Where one handle tube slides over another on a pair of hedge shears, this part sits in the outer tube's mouth and is its front bearing.

Datum: the outer tube's mouth.

- Outer tube: 28.575 mm outside, 27.175 mm bore. Over the first 1.5 mm its mouth closes in to 26.775 mm, formed after this part is in place.
- Inner tube: 25.4 mm steel plus about 0.06 mm of powder coat all round. It slides and turns through the part, with scatter in coat and diameter.
- A bead inside the outer tube starts 52 mm behind the mouth.
- Pushed in, the handle stops when this part meets a plastic cap 28.6 mm across.

Side load is up to about 290 N at full reach. The part must cover the steel rim, wipe off dirt and run without grease in the wet. Two per tool, so 200,000 a year.

A dry, wet-running bearing against powder coat suits nylon, PA6.

A spigot reaches 9 mm into the outer tube and fits its bore. At its front a neck all round is 0.2 mm smaller in radius, tapering out over 1.5 mm. The tube's mouth closes into it and holds the collar against pull without glue or screws.

In front, a 6.5 mm head, 29.2 mm across, covers the steel rim and takes the blow on the cap.

The bore is 25.9 mm at its narrowest. The coated tube measures about 25.5, so close to 0.4 mm is left for running and scatter. The narrowest point lies 1.5 mm inside the mouth, where steel backs the thin nylon against the side load. From there the bore opens by 0.55° both ways, so that two mould cores can meet at the waist and draw out.

CAD program (CadQuery, mm):

```python
"""Collar. The outer tube's front bearing on the inner tube, tightest just inside the steel; a neck all round takes the tube's lip.
z runs from the head's front face into the outer tube, whose mouth lies at z = 6.5."""

from math import radians, tan
import cadquery as cq

DRAFT = tan(radians(0.55))
OUTER_D = 28.575
OUTER_WALL = 0.7
OUTER_BORE = OUTER_D - 2 * OUTER_WALL
COLLAR_D, COLLAR_LEN = 29.2, 6.5
COLLAR_BORE, COLLAR_SPIGOT = 25.9, 9  # with room for the inner tube's coat
LIP, LIP_LEN = 0.2, 1.5  # the outer tube's mouth is rolled into the collar's neck

bore, seat, waist, end = COLLAR_BORE / 2, OUTER_BORE / 2, COLLAR_LEN + LIP_LEN, COLLAR_LEN + COLLAR_SPIGOT
collar = (
    cq.Workplane("XZ")
    .polyline([
        (bore + waist * DRAFT, 0),
        (COLLAR_D / 2 - 0.15, 0),
        (COLLAR_D / 2, COLLAR_LEN),
        (seat - LIP, COLLAR_LEN),
        (seat, waist),
        (seat, end - 1),
        (seat - 0.15, end),
        (bore + (end - waist) * DRAFT, end),
        (bore, waist),
    ])
    .close()
    .revolve(360, (0, 0, 0), (0, 1, 0))
    .faces("<Z")
    .edges(cq.selectors.RadiusNthSelector(-1))
    .fillet(0.6)
)

result = collar
```
